Close the underside of a hollow drone arm, and give it its lower hinge eye. Measure from the rotor axis: x outward, z = 0 at the rotor's top.

The channel narrows upward, from 7.18 mm inside at z = -21 to 7.08 mm at z = -16.85. It runs straight to x = -60, then bends to the hinge at (-70, -3). The arm's underside lies at z = -21 outboard and rises to -18 at the root, on a ramp that starts at x = -45.5 on the centre line and lies 33° askew, with its -y end nearer the rotor. A 3.8 mm hinge post comes up from below to z = -15.5. Screw bosses in the arm face down at (-32.5, 0), z = -15.3, and (-59, 0), z = -15.7, for 1.4 mm screws. Near the root the arm's +y wall is doubled above z = -16.75, to 2.5 mm from the centre line; round pockets in it leave 5.2 mm across at the second boss and 6.2 mm at the hinge.

A 7 x 20 mm motor lies along x from -29.4 to -9.4, centred at z = -15.5. It needs support from below and an outlet for cooling air, which enters through vents in the arm's top. At the outer end a round pod, 18.2 mm across, has its floor at z = -21.35 and is fitted afterwards. Its wall has a notch toward the arm, 4 mm wide, from the floor up to the open top. A hard landing puts 296 N·mm on the hinge. Make 100,000 a year.

This is a 1.15 mm ABS moulding, 6.98 mm wide, that lies inside the channel. It has 0.05 mm to spare on each side at the top of the root, where the channel is 7.08 mm wide; a cover of 7.06 mm would have only about 0.01 mm there, and might jam. It follows the arm's step, so the underside stays flush from pod to root, but for the lug at the outer end, which stands 0.3 mm lower over the last millimetre before the pod.

At the hinge a 6 mm boss makes the eye 2.2 mm tall, against 1.15 mm for the bare plate, which gives the post more bearing. The bore is 4.0 mm, with a lead-in for assembly.

Two pillars reach up to the arm's bosses. The screw heads sink into them, so nothing stands out below and short screws will do.

Two narrow saddles, 1.1 mm wide, carry the motor at x = -14.6 and -26.5. Most of the can stays open to the air, which leaves through six slots of 3.5 x 1.5 mm.

At the outer end a lug reaches into the pod and lies just above its floor. Once the pod is on, it holds that end up, and no third screw is needed.

The part in build123d (millimetres):

```python
"""Front right arm cover."""

import functools
import math
from collections import namedtuple
from build123d import *

SIDES = (1, -1)  # of the arm's centre line: +y, -y
DRAFT = 1.0
WALL = 1.15
THIN = 1.0  # arms and inner pieces
CUT, KEEP = Mode.SUBTRACT, Mode.INTERSECT
SMALL_CLEAR = 1.6
SMALL_SINK = 2.9
Arm = namedtuple("Arm", "hinge hub_z angle pivot kink step fold tongue")
FRONT = Arm(hinge=(22.5, -27.5), hub_z=51, angle=-30.5, pivot=(-70, 3), kink=-60, step=-45.5, fold=116, tongue=(9.3, 1.7))
ARM_HALF = 4.65
ARM_BOTTOM = -21
ROOT_TOP = -11.5
ROOT_BOTTOM = -18
STEP_RUN = 5
RAMP_SKEW = 33
ARM_VENTS, ARM_VENT_Y, ARM_VENT = (-12, -17.2, -22.4), 2, (3.5, 1.5)
POD_R = 9.1
POD_SEAM = -18
POD_BOTTOM = -22.5
POD_FLOOR, COVER_LUG = POD_BOTTOM + WALL, (-10.2, -7.4, 1.9)  # the arm cover's end lies on the pod's floor: from x, to x, half wide
COVER_SCREWS = [(-32.5, -16.3), (-59, -16.7)]  # x, level of the head
POST_D = 3.8
POST_PLAY = 0.2
MOTOR_D = 7
MOTOR_LONG = 20
MOTOR_X = -9.4
MOTOR_Z = -15.5
CRADLES, SADDLE = (-14.6, -26.5), 1.2  # narrow saddles let the downwash run from the upper vents along the can, round its ends and out below


def lean(height, angle=DRAFT):
    return abs(height) * math.tan(math.radians(angle))


def turned(point, angle, about=(0, 0)):
    c, s = math.cos(math.radians(angle)), math.sin(math.radians(angle))
    x, y = point[0] - about[0], point[1] - about[1]
    return about[0] + c * x - s * y, about[1] + s * x + c * y


def rect(x0, x1, y0, y1):
    return [(x0, y0), (x1, y0), (x1, y1), (x0, y1)]


def shifted(points, by, closed=False):
    """A chain of points moved to its left, with mitred corners."""
    chain = [Vector(*p) for p in points]
    ways = [(b - a).normalized() for a, b in zip(chain, chain[1:] + chain[:closed])]
    pairs = zip([ways[-1] if closed else ways[0], *ways], ways + [ways[-1]] * (not closed))
    return [(p.X - by * (a + b).Y / (1 + a.dot(b)), p.Y + by * (a + b).X / (1 + a.dot(b))) for p, (a, b) in zip(chain, pairs)]


def inset(points, by):
    area = sum(a[0] * b[1] - b[0] * a[1] for a, b in zip(points, points[1:] + points[:1]))
    return shifted(points, by if area > 0 else -by, closed=True)


def plan(points, z):
    return Face(Wire.make_polygon([(x, y, z) for x, y in points]))


def block(points, z0, z1, mode=Mode.ADD, draft=DRAFT):
    """A plan drawn from z0 to z1, where the draft has narrowed it."""
    loft([plan(points, z0), plan(inset(points, lean(z1 - z0, draft)), z1)], ruled=True, mode=mode)


def posts(spots, d, z0, z1, mode=Mode.ADD, draft=0.6):
    """Round bosses, pins or cored holes of diameter d at z0, narrower at z1."""
    with Locations(*[Plane((x, y, z0), z_dir=(0, 0, z1 - z0)) for x, y in spots]):
        if draft:
            Cone(d / 2, d / 2 - lean(z1 - z0, draft), abs(z1 - z0), align=(Align.CENTER, Align.CENTER, Align.MIN), mode=mode)
        else:
            Cylinder(d / 2, abs(z1 - z0), align=(Align.CENTER, Align.CENTER, Align.MIN), mode=mode)


def holes(spots, d, z0, z1):
    posts(spots, d, z0, z1, CUT, draft=0)


def lead_in(spots, d, z, way, size=0.3):
    """A chamfer at the mouth of holes that run from z along way."""
    posts(spots, d + 2 * size, z, z + way * (size + 0.05), CUT, draft=45)


def hand(arm):
    """1 if the arm folds toward its own +y."""
    return 1 if arm.fold > 0 else -1


def arm_half(z):
    return ARM_HALF - lean(z - ARM_BOTTOM)


def arm_edge(arm, offset):
    """The line beside the arm's cranked centre line, from the pod to the hinge."""
    return shifted([(-5, 0), (arm.kink, 0), arm.pivot], -offset)


def arm_plan(arm, half, z):
    one, other = ([Vector(x, y, z) for x, y in arm_edge(arm, s * half)] for s in SIDES)
    end = Vector(*arm.pivot, z) + (one[2] - one[1]).normalized() * half
    chain = one[::-1] + other
    return Face(Wire([*(Edge.make_line(a, b) for a, b in zip(chain, chain[1:])), Edge.make_three_point_arc(other[2], end, one[2])]))


def ramp(arm, x, run, outer, inner, far, mode):
    """All between the level far and a face that steps, on a skew line, from outer to inner."""
    section = Face(Wire.make_polygon([(u, -70, z) for u, z in [(90, outer), (0, outer), (-run, inner), (-60, inner), (-60, far), (90, far)]]))
    place = Location((x, 0, 0), (0, 0, -hand(arm) * RAMP_SKEW))
    extrude(section.moved(place), amount=140, dir=(*turned((0, 1), -hand(arm) * RAMP_SKEW), 0), mode=mode)


def arm_underside(arm, lift=0, mode=CUT, far=-45):
    ramp(arm, arm.step + lift * 0.4, STEP_RUN, ARM_BOTTOM + lift, ROOT_BOTTOM + lift, far, mode)


@functools.cache
def arm_cover(arm):
    with BuildPart() as cover:
        extrude(arm_plan(arm, arm_half(ROOT_BOTTOM + WALL) - THIN - 0.09, ARM_BOTTOM - 1), amount=8, dir=(0, 0, 1))  # 0.05 clear of each wall at the top of the root
        arm_underside(arm)
        arm_underside(arm, WALL, KEEP)
        holes([(0, 0)], 2 * POD_R + 0.2, ARM_BOTTOM - 1, POD_SEAM)
        block(rect(*COVER_LUG[:2], -COVER_LUG[2], COVER_LUG[2]), POD_FLOOR + 0.05, ARM_BOTTOM + WALL, draft=0)
        for x in CRADLES:
            block(rect(x - 0.55, x + 0.55, -SADDLE, SADDLE), ARM_BOTTOM + WALL, MOTOR_Z - 2.3)
        with Locations(Location((MOTOR_X - MOTOR_LONG / 2, 0, MOTOR_Z), (0, 90, 0))):
            Cylinder(MOTOR_D / 2 + 0.03, MOTOR_LONG, mode=CUT)
        for (x, level), bottom in zip(COVER_SCREWS, (ARM_BOTTOM, ROOT_BOTTOM)):
            posts([(x, 0)], SMALL_SINK + 2.1, bottom + WALL, level + THIN)
            posts([(x, 0)], SMALL_SINK + 0.1, bottom, level, CUT)
            holes([(x, 0)], SMALL_CLEAR, level, level + THIN)
        with BuildSketch(Plane.XY.offset(ARM_BOTTOM)):
            with Locations(*[(x, s * (ARM_VENT_Y - 0.55)) for x in ARM_VENTS for s in SIDES]):
                RectangleRounded(*ARM_VENT, 0.5)
        extrude(amount=WALL, mode=CUT)
        posts([arm.pivot], POST_D + POST_PLAY + 2, ROOT_BOTTOM + WALL, ROOT_BOTTOM + 2.2, draft=0)
        holes([arm.pivot], POST_D + POST_PLAY, ROOT_BOTTOM, ROOT_TOP)
        lead_in([arm.pivot], POST_D + POST_PLAY, ROOT_BOTTOM, 1)
    return cover.part


piece = arm_cover(FRONT)

with BuildPart() as mirrored:
    add(piece)
    mirror(about=Plane.XZ, mode=Mode.REPLACE)

result = mirrored.part
```
